Hub blades with a 19.05 mm bore and a hub over 4 mm thick are to be carried on the end of a spindle shaft at up to 60,000 rpm, in deionised water and silicon slurry, and changed with hand tools. The shaft ends in a 1:5 taper that narrows from 12 to 9.2 mm over 14 mm and has an M4 thread in its end; counted forward from the taper's wide end, the blade is clamped against a face at 20 mm, by a nut with an M18 × 1 thread, and loaded with 100 N sideways at 22 mm and 0.29 N·m. Design the seat between shaft and blade, 1,500 a year, so that it can be held while the nut is turned and can be pulled off a stuck taper.

All this mass hangs ahead of the bearings, so the seat is turned from titanium grade 5, which is light and stands the slurry. The taper is ground first, from the rear; hub seat and clamping face are then ground in one holding on a true taper arbor, so that the blade runs true to the shaft.

The hub seat is 19.04 mm, 0.01 mm under the blade's bore. A cone 0.9 mm long lifts the hub from the 18 mm thread onto it. Seat and cone end 4 mm from the 28 mm flange's face, short of the hub's thickness, so the nut presses on the hub. An undercut clears the corner.

Flats 13 mm apart on the 15 mm waist take a thin spanner: they are 4.5 mm long, so its jaws may be 4 mm thick at most. The socket leaves at least 1.8 mm of wall there. The M4 screw's head lies in an 8.5 mm bore whose mouth is tapped M10. The M4 screw is slackened by three turns, 2.1 mm, which lifts its head 0.6 mm into the M10 thread; an M10 screw then bears on the head and draws the seat off.

CAD program (build123d, mm):

```python
"""Blade seat. Its rear end lies on z = 0, 0.5 mm ahead of the taper's wide end; +z points forward. TAPER_Z and SEAT_Z are places along the spindle."""

from build123d import *

G18 = 9.73  # 1/8 pipe thread; not used in this part
CORE = {2.5: 2.05, 3: 2.5, 4: 3.3, 5: 4.2, 6: 5, 10: 8.5, G18: 8.8}
CLEARANCE = {2.5: 2.9, 3: 3.4, 4: 4.5}
TIP_D = 12
TAPER_Z = 192.5
TAPER = 1 / 5
SEAT_Z, SEAT_STEP, SEAT_COLLAR = 193, (15, 1.5), (19, 6.5)  # diameter and end of each step
SEAT_WAIST = (15, 17.5)
SEAT_FLATS, SEAT_FLATS_Z = 13, (12.5, 17)  # a spanner holds the seat here while screw and nut are tightened
SEAT_FLANGE, HUB_UNDERCUT = (28, 19.5), (18.5, 20.3)
HUB_D, HUB_END, HUB_LEAD = 19.05, 23.5, 0.9  # takes a hub blade 55.56 with a bore of 19.05; shorter than the hub, so that the nut clamps it
HUB_FIT = HUB_D - 0.01
NUT_THREAD = 18
SEAT_NECK = (16.5, 25)
SEAT_L = 30
SEAT_EDGE = 0.7
SOCKET_DEPTH = 14
SEAT_SINK = 11.5
JACK_DEPTH = 6  # an M10 screw in here bears on the slackened seat screw and draws the seat off its taper
UP, DOWN = (Align.CENTER, Align.CENTER, Align.MIN), (Align.CENTER, Align.CENTER, Align.MAX)


def sink(d, depth):
    Cylinder(d / 2, depth, align=DOWN, mode=Mode.SUBTRACT)


def rims(piece, *ends):
    """The outer edges of a piece's first (0) and last (-1) faces along z."""
    return [edge for end in ends for edge in piece.faces().sort_by(Axis.Z)[end].outer_wire().edges()]


def taper_d(z):
    return TIP_D - (z - TAPER_Z) * TAPER


with BuildPart() as seat:
    start = 0
    for d, end in (SEAT_STEP, SEAT_COLLAR, SEAT_WAIST, SEAT_FLANGE, HUB_UNDERCUT, (HUB_FIT, HUB_END - HUB_LEAD), SEAT_NECK, (NUT_THREAD, SEAT_L)):
        with Locations((0, 0, start)):
            Cylinder(d / 2, end - start, align=UP)
        start = end
    with Locations((0, 0, HUB_END)):
        Cone(HUB_FIT / 2, NUT_THREAD / 2, HUB_LEAD, align=DOWN)  # lifts the hub from the thread onto its seat
    chamfer(rims(seat, -1), SEAT_EDGE)
    with Locations((0, 0, SEAT_FLATS_Z[0])), GridLocations(SEAT_FLATS + 4, 0, 2, 1):
        Box(4, SEAT_WAIST[0], SEAT_FLATS_Z[1] - SEAT_FLATS_Z[0], align=UP, mode=Mode.SUBTRACT)
    Cone(taper_d(SEAT_Z) / 2, taper_d(SEAT_Z + SOCKET_DEPTH) / 2, SOCKET_DEPTH, align=UP, mode=Mode.SUBTRACT)
    with Locations((0, 0, SEAT_L)):
        CounterBoreHole(CLEARANCE[4] / 2, CORE[10] / 2, SEAT_SINK)
        sink(10, JACK_DEPTH)

result = seat.part
```
